The lower zone of a crucible furnace needs a heating element of 1,000 W. It works in ultra-high vacuum at up to 1,650 °C. 60 a year.

- Datum: the furnace axis, with z = 0 on the ceramic ring on which the element stands. The underside of the upper zone's floor is at z = 89 mm.
- Earthed metal inside reaches a radius of 25.5 mm. Live leads outside begin at 31 mm.
- Three ceramic guide rings, at z = 19, 43 and 67 mm, go on from the front. They can be slotted to suit, but need webs at least 2 mm wide.
- Two 2.4 mm tantalum leads arrive side by side, 7 degrees either side of +x, and are joined on outside, from z = 9 to 15 mm.
- The supply gives up to 75 V and 30 A.
- The element must be free to lengthen by 1%, and its magnetic field must stay small.

Tantalum stands 1,650 °C in vacuum and welds to the leads. As 0.1 mm foil it has far more radiating surface than wire of the same section. It is laser-cut flat and rolled to 57.1 mm across, about 3 mm from the metal inside and 2.5 mm from the leads outside.

Slits from alternate ends make 24 legs, each 4.7 mm wide and 76 mm long. The path is 1.8 m at 0.47 mm²; with 0.74 µΩm when hot, that is 2.9 ohm, or 1,000 W at 54 V and 19 A. Neighbouring legs carry opposed currents, so their fields largely cancel.

One slit runs right through on +x and puts both ends side by side at the leads. The slits are 2.8 mm wide, so the guide rings' 2 mm webs slide down those that open forwards. The bridges are 4.5 mm, nearly a leg's width, so they do not overheat. The front end is free to grow.

The model, in CadQuery:

```python
"""Base heater. A foil meander whose two ends lie side by side at the rear, on +x."""

from math import hypot
import cadquery as cq

PORT_R = 32
HEATER_T, LEGS, SLIT, BRIDGE = 0.1, 24, 2.8, 4.5
BASE_HEATER_L = 76
PIN_D = 2.4
PIN_OFFSET = 4
JOGGLE = 2.5
LEAD_R = hypot(PORT_R, PIN_OFFSET)
TIP_HEATER_R = LEAD_R - PIN_D / 2
BASE_HEATER_R = TIP_HEATER_R - JOGGLE

r = BASE_HEATER_R
length = BASE_HEATER_L

heater = cq.Workplane("XY").circle(r).circle(r - HEATER_T).extrude(length)
for k in range(LEGS):
    middle = length / 2 if k == 0 else 0 if k % 2 else length
    slit = (
        cq.Workplane("YZ", origin=(r, 0, middle))
        .slot2D(2 * (length - BRIDGE), SLIT, 90)
        .extrude(1, both=True)
        .rotate((0, 0, 0), (0, 0, 1), k * 360 / LEGS)
    )
    heater = heater.cut(slit)

result = heater
```
